Alcohol wipes must never reach the display and the two keys of a lab instrument, and this layer keeps them out. It lies in a housing recess of 23.4 x 21.9 mm, which draft narrows from 21.9 in the middle to 21.7 at the sides, with lower corners of about 3.7 mm radius and nearly square upper ones, and is stuck to a ledge about 1.6 mm wide all round. Taking the middle of its upper edge as zero, the display shows through it 5.7 mm down, and switch plungers 2.4 mm across press up from below at 5 mm left and right, 14.2 down. The layer is also stuck to the support under the keys, which is recessed over 9 mm at each. A thumb must move each plunger 0.25 mm through the layer without much extra force. A coloured panel covers its face, except at the window and keys. One per instrument makes 30,000 a year.

No holes: a single uncut sheet seals window and keys at once, and the thumb presses the switches through it. Clear polyester shows the display and stands ethanol.

It is 0.1 mm thick to keep the keys light. A clamped 9 mm disc of that film needs about 0.23 N of bending force for 0.25 mm at its centre. Twice the thickness would need eight times that, 1.8 N, as much as a small switch itself. Stretching adds more than bending here, as the film moves by 2.5 times its thickness: about 0.64 N, which makes 0.9 N in all, half of what a small switch takes. At twice the thickness it adds 1.3 N, which makes 3.1 N.

The outline is 23 x 21.5 mm, which leaves 0.2 mm in the recess, falling to 0.1 mm above and below toward the sides, with corners of 3.5 mm below and 0.6 above. It is blanked on a steel-rule die. The adhesive is left out on both faces at the window and over the 9 mm recesses, so the film stays clear and free to flex there.

CAD program (build123d, mm):

```python
"""Panel film. The overlay's uncut layer: it seals window and keys, and the thumb presses the switches through it."""

from build123d import *

PANEL_W = 23
PANEL_L = 21.5
PANEL_R = 3.5
FILM_T = 0.1


def panel_outline(grow, z):
    with BuildSketch(Plane.XY.offset(z)) as sketch:
        with Locations((0, -PANEL_L / 2)):
            Rectangle(PANEL_W + 2 * grow, PANEL_L + 2 * grow)
        fillet(sketch.vertices().group_by(Axis.Y)[-1], max(0.6 + grow, 0.3))
        fillet(sketch.vertices().group_by(Axis.Y)[0], PANEL_R + grow)
    return sketch.sketch


with BuildPart() as film:
    extrude(panel_outline(0, 0), FILM_T)

result = film.part
```
